A toy's mainspring lies open beside its gears and needs enclosing. Datum: the spring's axis; x along it from the motor's middle, y rearward, z up; mm.

- The spring fills x = −8.7 to −0.7. Part wound, it reaches a radius of about 10.2; as it runs down, it pushes outward. It winds on a hub of 6.8 diameter.
- The nearest turning gear starts at x = 0.2.
- The frame plate's inner face is at x = −8.9; it is 0.6 thick. It has four slots, 3.1 wide, against a radius of 10.3, at 34, 124, 214 and 304 degrees from +y toward +z.
- Four shafts pass: 3.0 at (0, 15), 2.5 at (0, −12), 1.6 at (−8.8, −12) and 1.6 at (−13.8, −3.34). The first is fixed, and the spring's outer end runs out to it from the coils' +y side; the other three turn. Until the second frame plate is on, all four stand in one hole each and would topple.
- It is dropped over the spring from the gear side.
- Oiled, indoors. 20,000 a year.

There is 0.9 mm between spring and gear. A plate of 0.3 mm DC01 steel takes the middle of it, 0.2 mm from the spring and 0.4 mm from the gear. It is pierced, trimmed and folded in a progressive die, then zinc plated.

Four legs, 4.4 mm wide, fold down at a radius of 10.3 mm and contain the coils. A full drum would need a deep draw and would hide the spring from oil. A 3 mm tab on each leg goes through the frame plate and is folded behind it.

The plate's centre hole is 7.1 mm, 0.15 mm clear of the hub all round. Ears reach out from the plate to the four shafts. Their holes are 0.3 mm larger than the turning shafts, and 0.1 mm larger than the fixed one. That holds the shafts nearly upright during assembly, yet leaves the running ones to their bearings.

The model, in CadQuery:

```python
"""Spring cage. A plate on four legs: it shuts the mainspring in, away from the gears, and its ears steady the shafts.

The origin is the brief's, but the spring's axis is z here: x, y and z are the brief's y, z and x.
"""

import math
import cadquery as cq

bend_r = 0.3  # inside radius of bends made in a die
fold_r = 0.15  # inside radius of tabs folded by hand
tab_w, tab_lap = 3, 1.6  # a tab's width, and how far it lies on what it holds
arbor_z = 76.5
run_play, side_play = 0.1, 0.2  # of a pin in its hole, and beside a piece that moves
module = 0.4
main_teeth, second_teeth, pinion_teeth = 50, 34, 10
frame_t = 0.6
frame_x = 9.5
cage_r, cage_t, cage_rim, cage_legs, cage_turn = 10.3, 0.3, 0.5, 4, 34
steady_play = 0.3
steady_r = 2.3
hub_d = 6.8
strip_w = 8
anchor_d = 3
anchor_rise = 15
crank_body_d = 2.5
spindle_d = 1.6
pallet_reach = 10
pallet_bearing = 120
inner_x = frame_x - frame_t
crank_z = arbor_z - module * (main_teeth + pinion_teeth) / 2
escape_y = -module * (second_teeth + pinion_teeth) / 2
pallet_y = escape_y + pallet_reach * math.cos(math.radians(pallet_bearing))
pallet_z = crank_z + pallet_reach * math.sin(math.radians(pallet_bearing))

hub_x = side_play - inner_x
cage_x = hub_x + strip_w + side_play

shafts = [((0, anchor_rise), anchor_d + run_play), ((0, crank_z - arbor_z), crank_body_d + steady_play),
          ((escape_y, crank_z - arbor_z), spindle_d + steady_play), ((pallet_y, pallet_z - arbor_z), spindle_d + steady_play)]
leg_w = tab_w + 1.4
diagonal = math.sqrt(0.5)

# the plate, with an ear to each shaft
cage = cq.Workplane("XY", origin=(0, 0, cage_x)).circle(cage_r + cage_rim).extrude(cage_t)
for (x, y), d in shafts:
    ear_w = max(2 * steady_r, d + 2)
    cage = cage.union(
        cq.Workplane("XY", origin=(x / 2, y / 2, cage_x))
        .slot2D(math.hypot(x, y) + ear_w, ear_w, math.degrees(math.atan2(y, x)))
        .extrude(cage_t)
    )

# room for the legs' bends
cage = cage.cut(
    cq.Workplane("XY", origin=(0, 0, cage_x - 1))
    .polarArray(cage_r - bend_r + cage_r / 2, cage_turn, 360, cage_legs)
    .rect(cage_r, leg_w + 1.2)
    .extrude(cage_t + 2)
)

for (x, y), d in [((0, 0), hub_d + steady_play), *shafts]:
    cage = cage.cut(cq.Workplane("XY", origin=(x, y, cage_x - 1)).circle(d / 2).extrude(cage_t + 2))

# a leg, bent down from the plate
bend_x, bend_z = cage_r - bend_r, cage_x - bend_r
outer_r = bend_r + cage_t
leg = (
    cq.Workplane("XZ")
    .moveTo(bend_x, cage_x)
    .threePointArc((bend_x + bend_r * diagonal, bend_z + bend_r * diagonal), (cage_r, bend_z))
    .lineTo(cage_r, -inner_x)
    .lineTo(cage_r + cage_t, -inner_x)
    .lineTo(cage_r + cage_t, bend_z)
    .threePointArc((bend_x + outer_r * diagonal, bend_z + outer_r * diagonal), (bend_x, cage_x + cage_t))
    .close()
    .extrude(leg_w / 2, both=True)
    .edges("|X and <Z")
    .fillet(0.2)
)

# its tab, which passes through the frame and is folded down on the far face
fold_x, fold_z = cage_r - fold_r, -inner_x - frame_t + fold_r
outer_r = fold_r + cage_t
tab = (
    cq.Workplane("XZ")
    .moveTo(cage_r, -inner_x)
    .lineTo(cage_r, fold_z)
    .threePointArc((fold_x + fold_r * diagonal, fold_z - fold_r * diagonal), (fold_x, fold_z - fold_r))
    .lineTo(fold_x - tab_lap, fold_z - fold_r)
    .lineTo(fold_x - tab_lap, fold_z - outer_r)
    .lineTo(fold_x, fold_z - outer_r)
    .threePointArc((fold_x + outer_r * diagonal, fold_z - outer_r * diagonal), (cage_r + cage_t, fold_z))
    .lineTo(cage_r + cage_t, -inner_x)
    .close()
    .extrude(tab_w / 2, both=True)
    .edges("|Z and <X")
    .fillet(0.7)
)

leg = leg.union(tab)
for k in range(cage_legs):
    cage = cage.union(leg.rotate((0, 0, 0), (0, 0, 1), cage_turn + k * 360 / cage_legs))

result = cage
```
